One ring at each end of a servo rotor closes off the magnets and gives metal to remove when the rotor is balanced, which takes 6,000 rings a year. Measured from the end face of the rotor's sheet pack, a 19 mm shaft shoulder stands 6.5 mm away at the front and the ring must set that distance; the steel shaft is 16.97 mm, the magnets lie between 21.1 and 26.5 mm diameter and are glued to the ring, and the winding's insulator leaves a 28.2 mm bore. The rotor reaches 6,000 rpm and warms by about 100 K, and the ring must neither slip nor short the magnets' field.

The ring touches the magnets' ends, so it must not be magnetic. 6061-T6 meets that and is easily cut away in balancing. The shape is round throughout: turned from bar, parted off and faced to length.

Against the pack is a flange 25 mm across and 2.5 mm thick. It backs most of the magnets' end faces and puts the balancing metal far from the axis, while staying 1.6 mm clear of the insulator. Behind it a 20 mm hub brings the length to 6.5 mm, which sets the pack's distance from the shaft's shoulder.

The bore is 16.92 mm, 0.05 mm tight on the shaft. Over 100 K the aluminium grows about 0.02 mm more than steel, so some 0.03 mm of grip remains. The press stretches the bore with about 0.05/16.92 x 70,000 = 207 MPa, under the alloy's yield of 275 MPa. Chamfers of 0.3 mm lead it on from either end.

CAD program (OpenSCAD, mm):

```openscad
// Balance ring.

$fn = 96;

SLIP = 0.03;
CORE_BORE = 17;
BALANCE_D = 25;
BALANCE_T = 2.5;
BALANCE_HUB_D = 20;
BALANCE_L = 6.5;

CORE_SEAT_D = CORE_BORE - SLIP;
BORE_R = (CORE_SEAT_D - 0.05) / 2;
OUTSIDE_CHAMFER = 0.2;
BORE_CHAMFER = 0.3;

// The (radius, z) section between the outside and the bore.
module half_section() {
    polygon([
        // outside
        [BALANCE_D / 2 - OUTSIDE_CHAMFER, 0],
        [BALANCE_D / 2, OUTSIDE_CHAMFER],
        [BALANCE_D / 2, BALANCE_T - OUTSIDE_CHAMFER],
        [BALANCE_D / 2 - OUTSIDE_CHAMFER, BALANCE_T],
        [BALANCE_HUB_D / 2, BALANCE_T],
        [BALANCE_HUB_D / 2, BALANCE_L - OUTSIDE_CHAMFER],
        [BALANCE_HUB_D / 2 - OUTSIDE_CHAMFER, BALANCE_L],
        // bore
        [BORE_R + BORE_CHAMFER, BALANCE_L],
        [BORE_R, BALANCE_L - BORE_CHAMFER],
        [BORE_R, BORE_CHAMFER],
        [BORE_R + BORE_CHAMFER, 0],
    ]);
}

rotate_extrude() half_section();
```
